In the right flank of a drone's pod, whose curved shell is 1.5 mm thick, a slotted panel 5 mm thick lies flush in an opening with corners at (0, 0), (75, 6), (75, 55) and (0, 53) mm, measured aft and up from the lower front corner and rounded to 5 mm. The panel comes off to inspect plugs behind it, so something inside the shell must hold its two M3 x 8 screws, at about (7, 34) and (68, 31) mm and square to the surface, with their heads seated 2 mm below it, while air and a view of the plugs still pass. Round each screw the panel has a boss 9 mm across, whose flat end lies 5.6 mm below the surface and needs a seat. It sees only the panel's weight, vibration and drizzle; the yearly need is 120.

The frame must follow a doubly curved shell and carry two screws that point in different directions. At 120 a year, printing gives that shape without a tool, and ASA stands weather.

A rim about 6 mm wide runs round the opening and is bonded behind the shell, with 0.1 mm for glue. It reaches up to about 14 mm below the outer surface, which stiffens the cut edge. The window repeats the opening with 0.1 mm to spare.

Two ears, 10 mm wide, reach in from the front and rear edges to the screws and leave the middle open. Their faces lie 5.6 mm below the surface, 0.6 mm under the panel, where its two bosses rest on them, so the screws pull it tight and it stays flush. Each ear is about 8 mm deep and takes a heat-set M3 insert, 5.7 mm long, in a 4 mm hole.

The model, in build123d:

```python
"""Right vent frame. x aft, y out to the right from the pod's middle, z up; the opening's lower front corner is at x = 48, z = 324."""

import math
from bisect import bisect
from functools import cache
from build123d import *

CUT, KEEP = Mode.SUBTRACT, Mode.INTERSECT
X, Y, Z = Vector(1, 0, 0), Vector(0, 1, 0), Vector(0, 0, 1)
SIDE = Plane(origin=(0, 0, 0), x_dir=X, z_dir=-Y)  # sketches in x and z
POD_WALL = 1.5
BOND = 0.1
LEAN = math.tan(math.radians(2))  # draft at a parting
POD = ((-820, 0, 228, 228), (-800, 22, 213, 258), (-750, 46, 203, 299), (-650, 73, 197, 352), (-500, 93, 196, 394), (-350, 100, 206, 414),
       (-200, 100, 222, 422), (-50, 92, 246, 428), (100, 71, 282, 432), (200, 50, 314, 430), (268, 30, 347, 420))
VENT = ((48, 324, 5), (123, 330, 5), (123, 379, 5), (48, 377, 5))
VENT_SCREWS = (55, 116)
VENT_T = 5


def along(at, way, x_dir=None):
    """A place whose z points the given way."""
    return Plane(origin=at, x_dir=x_dir, z_dir=way).location


def spot(place, *point):
    return (place * Pos(*point)).position


def heading(place, way):
    return spot(place, way) - place.position


def outline(points):
    """A flat face through corners (x, y) or (x, y, radius)."""
    face = Face(Wire.make_polygon([p[:2] for p in points]))
    for p in points:
        if len(p) > 2 and p[2]:
            face = face.fillet_2d(p[2], [face.vertices().sort_by_distance((p[0], p[1], 0))[0]])
    return face


def prism(shape, low, high, mode=Mode.ADD, plane=Plane.XY, grow=0):
    """Extrudes an outline between two heights over a plane."""
    face = shape if isinstance(shape, Face) else outline(shape)
    if grow:
        face = Face(face.outer_wire().offset_2d(grow))
    extrude(plane.offset(low) * face, high - low, dir=plane.z_dir, mode=mode)


def block(x0, x1, y0, y1, z0, z1, mode=Mode.ADD, place=Location()):
    with Locations(place * Pos((x0 + x1) / 2, (y0 + y1) / 2, (z0 + z1) / 2)):
        Box(abs(x1 - x0), abs(y1 - y0), abs(z1 - z0), mode=mode)


def boss(diameter, at, way, length, mode=Mode.ADD):
    with Locations(along(at, way) * Pos(Z=length / 2)):
        Cylinder(diameter / 2, length, mode=mode)


def hole(diameter, at, way, depth):
    boss(diameter, at, way, depth, CUT)


def faired(knots, values, u):
    """A smooth curve through the values, which never overshoots them."""
    rates = [(b - a) / (q - p) for a, b, p, q in zip(values, values[1:], knots, knots[1:])]
    slopes = [rates[0], *(2 * p * q / (p + q) if p * q > 0 else 0 for p, q in zip(rates, rates[1:])), rates[-1]]
    k = min(max(bisect(knots, u) - 1, 0), len(rates) - 1)
    step = knots[k + 1] - knots[k]
    t = (u - knots[k]) / step
    return (1 - t) ** 2 * ((1 + 2 * t) * values[k] + t * step * slopes[k]) + t * t * ((3 - 2 * t) * values[k + 1] + (t - 1) * step * slopes[k + 1])


class Hull:
    """A round-nosed body along x. It parts at y = 0 or, with a waist, at that height; fullness 2 is an ellipse."""

    def __init__(self, rows, fullness, waist=None, sections=32):
        self.rows, self.fullness, self.waist, self.sections = rows, fullness, waist, sections
        self.knots = [math.sqrt(row[0] - rows[0][0]) for row in rows]

    def surface(self, u, turn):
        """u is the root of the distance from the nose; turn runs from the top toward +y."""
        half, bottom, top = (faired(self.knots, [row[k] for row in self.rows], u) for k in (1, 2, 3))
        waist = bottom + 0.45 * (top - bottom) if self.waist is None else self.waist
        s, c = math.sin(turn), math.cos(turn)
        reach = (abs(s) ** self.fullness + abs(c) ** self.fullness) ** (-1 / self.fullness)
        y, z = half * reach * s, (top - waist if c > 0 else waist - bottom) * reach * c
        if self.waist is None:
            z -= LEAN * abs(y) * reach * c
        else:
            y -= LEAN * abs(z) * reach * s
        return Vector(self.rows[0][0] + u * u, y, waist + z)

    def normal(self, u, turn):
        return (self.surface(u + 0.01, turn) - self.surface(u - 0.01, turn)).cross(self.surface(u, turn + 0.002) - self.surface(u, turn - 0.002)).normalized()

    def point(self, u, turn, wall):
        return self.surface(u, turn) - self.normal(u, turn) * wall

    def place(self, x, degrees):
        """A place on the surface, z outward."""
        u, turn = math.sqrt(x - self.rows[0][0]), math.radians(degrees)
        return along(self.surface(u, turn), self.normal(u, turn))

    def at(self, x, turn, wall):
        """The point a wall's depth under the surface that lies in the plane x."""
        u = math.sqrt(x - self.rows[0][0])
        for _ in range(6):
            u += (x - self.point(u, turn, wall).X) / (2 * u)
        return self.point(u, turn, wall)

    def hoop(self, point):
        first = 0 if self.waist is None else math.pi / 2
        return Wire([Edge.make_spline([point(first + math.pi * (side + k / 20)) for k in range(21)], parameters=list(range(21))) for side in (0, 1)])

    @cache
    def solid(self, wall=0.0):
        """The body, or with a wall the room inside, which runs past the open end."""
        tip = self.rows[0][0] + 0.1 + wall
        stations = [0.3 + (self.knots[-1] - 0.3) * math.sin(math.pi / 2 * k / self.sections) for k in range(1, self.sections)]
        return Solid.make_loft([self.hoop(lambda turn: (p := self.point(0.3, turn, wall)) + X * (tip - p.X)),
                                *(self.hoop(lambda turn: self.point(u, turn, wall)) for u in stations),
                                self.hoop(lambda turn: self.at(self.rows[-1][0] + bool(wall), turn, wall))])

    def frame(self, x0, x1, wall):
        """The outline in y and z of a square-edged frame that fits inside between x0 and x1."""
        def point(turn):
            p = min((self.at(x, turn, wall) for x in (x0, x1)), key=lambda q: q.Y * math.sin(turn) + q.Z * math.cos(turn))
            return Vector(p.Y, p.Z)
        return Face(self.hoop(point))


pod = Hull(POD, 2.5)
VENT_SEATS = [pod.place(x, turn) for x, turn in zip(VENT_SCREWS, (80, 88))]


@cache
def make_right_vent_frame():
    """Bonded round the opening, with an ear for each of the vent's screws"""
    with BuildPart() as window:
        prism(VENT, -150, -20, plane=SIDE, grow=0.1)
        for seat, way in zip(VENT_SEATS, (-1, 1)):
            block(-5 * way, 14 * way, -5, 5, -20, -VENT_T - 0.6, CUT, along(seat.position, heading(seat, Z), heading(seat, Z).cross(Z)))
    with BuildPart() as part:
        add(pod.solid(POD_WALL + BOND))
        prism(VENT, -150, -20, KEEP, SIDE, 6)
        split(bisect_by=Plane(pod.place(sum(VENT_SCREWS) / 2, 85)).offset(-14))
        add(window.part, mode=CUT)
        for seat in VENT_SEATS:
            hole(4, seat.position, heading(seat, -Z), 16)
    return part.part


result = make_right_vent_frame()
```
